- Second pinion in a window opener's gear train; it carries a larger wheel and drives the output gear.
- Datum: the pinion's lower end.
- Runs on a fixed, hardened 2.5 mm pin, between bosses 11.3 mm apart.
- Output gear: 36 teeth, module 0.6, profile shift -0.3, at 14.4 mm centres. It lies 5.7 to 10.9 mm above the datum, and the ratio is 3 to 1.
- The wheel it carries is unhardened sintered steel, 5.2 mm thick, flush with the datum. Its bore has 12 grooves in the form of module 0.6 teeth, cut off at 7.6 mm diameter. It must not slip or come loose.
- Torque 0.43 N m, 0.65 N m at peak; that is about 180 N on the output teeth. Up to 47 rpm, both ways, greased for life.
- 20,000 a year.

A ratio of 3 to 1 against 36 teeth asks for 12 teeth of module 0.6. So few would be undercut, so I shift the profile by +0.3. The output gear's -0.3 keeps the centres at 14.4 mm.

At peak, 180 N on 5.2 mm of face gives roughly 190 MPa at the root, taking a form factor of 0.3. Hardened 42CrMo4 carries that with room to spare.

The blank is turned and reamed in one chucking, then hobbed over its full 11 mm. Over the lower 5.2 mm the tips are turned down to 7.66 mm. These shortened teeth key the wheel, and bite 0.03 mm a side into its softer bore. Where the full teeth begin, they form the shoulder that the wheel is pressed against.

The bore is 2.6 mm, for free running on the pin, and leaves 1.7 mm of steel under the teeth.

The model, in CadQuery:

```python
"""Middle pinion."""

import math
import cadquery as cq

MODULE = 0.6
PINION_TEETH = 12
SHIFT = 0.3
BACKLASH = 0.05
PINION_L = 11
MIDDLE_W = 5.2
GEAR_PIN_D = 2.5
PINION_BORE = GEAR_PIN_D + 0.1
SPLINE_D = 7.6
SPLINE_PRESS = 0.06


def slope(degrees):
    return math.tan(math.radians(degrees))


def polar(radius, degrees):
    return radius * math.cos(math.radians(degrees)), radius * math.sin(math.radians(degrees))


def turned(*profile):
    """A solid of revolution about Z through (radius, z) points."""
    return cq.Workplane("XZ").polyline(profile).close().revolve(360, (0, 0), (0, 1))


def teeth(module, count, shift, backlash=BACKLASH):
    """Involute teeth of 20 degrees; one points along +x."""
    pitch_r = module * count / 2
    base, root, tip = pitch_r * math.cos(math.radians(20)), pitch_r + module * (shift - 1.25), pitch_r + module * (shift + 1)
    thick = module * (math.pi / 2 + 2 * shift * slope(20)) - backlash

    def half_angle(r):
        roll = math.acos(min(base / r, 1))
        return math.degrees(thick / 2 / pitch_r + slope(20) - math.radians(20) - math.tan(roll) + roll)

    middle = base + 0.4 * (tip - base)
    wheel = cq.Workplane("XY").moveTo(*polar(root, -half_angle(base)))
    for k in range(count):
        turn = 360 * k / count
        wheel = (
            wheel.lineTo(*polar(base, turn - half_angle(base)))
            .threePointArc(polar(middle, turn - half_angle(middle)), polar(tip, turn - half_angle(tip)))
            .threePointArc(polar(tip, turn), polar(tip, turn + half_angle(tip)))
            .threePointArc(polar(middle, turn + half_angle(middle)), polar(base, turn + half_angle(base)))
            .lineTo(*polar(root, turn + half_angle(base)))
            .threePointArc(polar(root, turn + 180 / count), polar(root, turn + 360 / count - half_angle(base)))
        )
    return wheel.close()


seat = (SPLINE_D + SPLINE_PRESS) / 2
pinion = (
    teeth(MODULE, PINION_TEETH, SHIFT)
    .extrude(PINION_L)
    .cut(turned((seat - 0.2, 0), (SPLINE_D, 0), (SPLINE_D, MIDDLE_W), (seat, MIDDLE_W), (seat, 0.2)))
    .cut(cq.Workplane("XY").circle(PINION_BORE / 2).extrude(PINION_L))
)

result = pinion
```
